- One of two pins on which a removable rain hood hangs.
- Datum: outer face of the wall that carries it. The wall is painted steel, 1.2 thick, with a 3 mm hole, and both its faces can be reached.
- The hood is 1.2 sheet, also painted. Its keyhole has an 8 mm entry and a slot 5 wide; the hood drops 8 to engage.
- Load: half of a hood of under 1 kg, plus knocks. A separate screw stops the hood from lifting.
- The hood comes off by hand, often, outdoors.
- 600 needed each year.

The keyhole sets the diameters. A 7 mm head passes the 8 mm entry with 0.5 mm a side and then overlaps the 5 mm slot by 1 mm a side. The neck is 4 mm.

The neck is 1.8 mm long, for 1.2 mm of sheet: the other 0.6 takes paint on hood, wall and pin without jamming. The head is 1.2 mm thick, so the pin stands only 3 mm out when the hood is off. A 0.3 mm chamfer under its rim helps the sheet slide in.

A 3 mm shank, 1.2 long, ends flush with the wall's inner face. The neck's shoulder stops on the outer face and sets the height without a gauge. The weld is inside, so none of it gets in the hood's way.

It is a plain round part: turned and parted off from S235 bar in one set-up. That steel welds well, which free-cutting steel doesn't.

The model, in CadQuery:

```python
"""Hood pin. Tapped into the wall up to its shoulder, and welded from inside."""

import cadquery as cq

TUB_T = 1.2
PIN_SHANK = 3
PIN_NECK = 4
PIN_NECK_L = 1.8
PIN_HEAD = 7
PIN_L = 3
SMALL_LEAD_IN = 0.3


def hood_pin_profile():
    """Shank, neck and head, as (radius, z); z = 0 lies on the tub's wall."""
    shank, neck, head = PIN_SHANK / 2, PIN_NECK / 2, PIN_HEAD / 2
    return [
        (shank, -TUB_T),
        (shank, 0),
        (neck, 0),
        (neck, PIN_NECK_L),
        (head - SMALL_LEAD_IN, PIN_NECK_L),
        (head, PIN_NECK_L + SMALL_LEAD_IN),
        (head, PIN_L),
    ]


result = (
    cq.Workplane("XZ")
    .polyline([(0, -TUB_T), *hood_pin_profile(), (0, PIN_L)])
    .close()
    .revolve(360, (0, 0, 0), (0, 1, 0))
)
```
